A kickstand has to be bolted to the left chainstay of a steel bicycle, and we need the piece on the frame that it bolts to. Volume is 20,000 a year.

The chainstay is a flat oval tube, 16 mm wide and 25 mm high. Take its underside as datum. The stand's bracket is 6 mm thick and lies on the wheel side of your part. It has two M6 threads, 40 mm apart and 15 mm below the datum, and the screws go in from outside. From 36 mm down the bracket bends outward, under your part.

Parked, the stand's foot carries about 70 N, 160 mm outboard of the bracket. The stand must come off for replacement, and the frame goes through powder coating before it is fitted. Road dirt and salt hit this spot directly.

I make this a flat plate, welded by its top edge to the underside of the stay. All threads are in the removable bracket, so a stripped one never spoils a frame.

The plate is 62 mm wide, which leaves 11 mm from each screw to the edge. It hangs down 26 mm and so ends 10 mm above the bracket's bend. The two holes are 6.6 mm, which leaves play for the M6 screws after welding and coating.

The foot's load bends it with 70 x 0.16 = 11 Nm. Across the row of holes 48.8 mm of width is left. At 4 mm thickness that gives about 86 MPa, even if the bracket behind it helped nothing, and mild steel yields at 235.

Mild steel also welds without trouble. The outline and both holes are punched from sheet, and the lower corners have 5 mm radii, which hold powder better than sharp ones.

The part in FreeCAD (millimetres):

```python
"""Stand plate."""

import FreeCAD as App
import Part
from FreeCAD import Vector

CLEAR = {5: 5.5, 6: 6.6, 8: 8.4, 10: 10.2}  # clearance holes
STAND_PLATE = (62, 26, 4)
STAND_SCREWS = 40
STAND_SCREW_AT = 15
SIDES = (-1, 1)

STAND_HOLES = [(s * STAND_SCREWS / 2, -STAND_SCREW_AT) for s in SIDES]

w, h, t = STAND_PLATE

plate = Part.makeBox(w, h, t, Vector(-w / 2, -h, 0))
corners = [
    e
    for e in plate.Edges
    if abs(e.CenterOfMass.y + h) < 0.01 and abs(e.CenterOfMass.z - t / 2) < 0.01
]
plate = plate.makeFillet(5, corners)
holes = [Part.makeCylinder(CLEAR[6] / 2, t, Vector(x, y, 0)) for x, y in STAND_HOLES]

result = plate.cut(holes)
Part.show(result)
```
